A flat steel brace, 18 mm wide, runs beside each leg of a folding outdoor tripod, and this piece keeps the two apart on their shared pivot pin of 7.4 mm diameter. From the leg's middle plane, the leg's flat flank, 21 mm high with 2.5 mm corner radii, lies at 18.5 mm and the brace's inner face at 23.1 mm; the brace swings about the pin whenever the tripod is folded and presses sideways only lightly, as its pull goes into the pin. The yearly need is 60,000.

The gap is 23.1 - 18.5 = 4.6 mm. A 4.5 mm thick ring fills it and leaves 0.1 mm, so the brace is guided but not pinched.

I mould it in PA6-GF30, which does not rust and keeps the steel brace off the leg's surface. The 7.8 mm bore turns freely on the 7.4 mm pin. The outside is 18 mm, as wide as the brace, so the brace is supported across nearly its full width.

A solid ring would be a thick lump for a moulding. A groove 2 mm deep in the wide face leaves a 2.5 mm floor and walls of about 2 mm round the bore and the rim. The outside has 1 degree of draft away from that face, so the ring leaves a simple two-part mould.

CAD program (CadQuery, mm):

```python
"""Spacer. Z = 0 is the wide, grooved face, which lies on the leg's flank,
18.5 mm from the leg's middle plane; +Z points to the brace."""

import cadquery as cq

SPACER_D, SPACER_T = 18, 4.5
PIVOT_HOLE = 7.6

# ring-shaped pocket, narrowing towards its floor
pocket = (
    cq.Workplane("XY")
    .circle(SPACER_D / 2 - 2)
    .extrude(SPACER_T - 2.5, taper=1)
    .cut(
        cq.Workplane("XY")
        .circle(PIVOT_HOLE / 2 + 2)
        .extrude(SPACER_T - 2.5, taper=-1)
    )
)

spacer = (
    cq.Workplane("XY")
    .circle(SPACER_D / 2)
    .extrude(SPACER_T, taper=1)
    .cut(pocket)
    .cut(cq.Workplane("XY").circle(PIVOT_HOLE / 2 + 0.1).extrude(SPACER_T))
)

result = spacer
```
